- Purpose: keep a brittle ring magnet on top of an air piston, and strike the end stop in its place.
- Heights in mm from the top of the piston's boss, which is 5.8 in diameter; its 0.2 chamfer leaves a flat seat 5.4 across.
- Magnet: NdFeB, 9 × 6 × 1.5, from −0.4 to +1.1, read by switches outside the cylinder. The piston's crown is at −0.5; no clamping force may pass through the magnet.
- An M2.5 countersunk screw, head 5.6 across, passes through the centre and holds the whole piston to its rod, against up to 220 N. Its head may not stand proud.
- End stop: a rubber washer, 3 × 7, met at +1.8 with up to 78 N.
- The surrounding recess is 9.5 in diameter.
- 1,500 a year, millions of strokes.

The screw must clamp hard while the magnet carries none of it. A central hub therefore stands on the piston's boss and takes the load, and a flange above it cages the magnet. The magnet is bonded under the flange and hangs 0.1 mm clear of the crown.

I turn it from brass, which does not divert the field from the switches as a steel flange would. The hub is 5.8 mm, leaving 0.2 mm in the magnet's bore. The flange is 9 mm across, like the magnet, and 0.7 mm thick, which brings the top to 1.8 mm.

A 90° countersink of 5.6 mm sets the screw head flush. Outside it, a flat ring of brass meets the rubber washer. The screw hole is 2.7 mm. Hub, flange and bore come from the bar; the countersink is cut in a second chucking.

CAD program (CadQuery, mm):

```python
"""Magnet holder. Its flange cages the magnet on top of the piston, and meets the bumper."""

import cadquery as cq

SCREW_HEAD = 5.6
SCREW_HOLE = 2.7
MAGNET_D, MAGNET_BORE, MAGNET_T = 9, 6, 1.5
MAGNET_PLAY, MAGNET_GAP = 0.2, 0.1  # round its hub and over the piston, so that it is never clamped
PISTON_BOSS_L, HOLDER_FLANGE = 0.5, 0.7  # the boss enters the magnet, and the holder's hub stands on it
HUB_D = MAGNET_BORE - MAGNET_PLAY
HOLDER_L = MAGNET_GAP + MAGNET_T + HOLDER_FLANGE - PISTON_BOSS_L
SMALL_CHAMFER = 0.15

result = (
    cq.Workplane("XY")
    .circle(HUB_D / 2)
    .extrude(HOLDER_L - HOLDER_FLANGE)
    .faces(">Z")
    .workplane()
    .circle(MAGNET_D / 2)
    .extrude(HOLDER_FLANGE)
    .faces("<Z or >Z")
    .edges()
    .chamfer(SMALL_CHAMFER)
    .faces(">Z")
    .workplane(origin=(0, 0, HOLDER_L))
    .cskHole(SCREW_HOLE, SCREW_HEAD, 90)
)
```
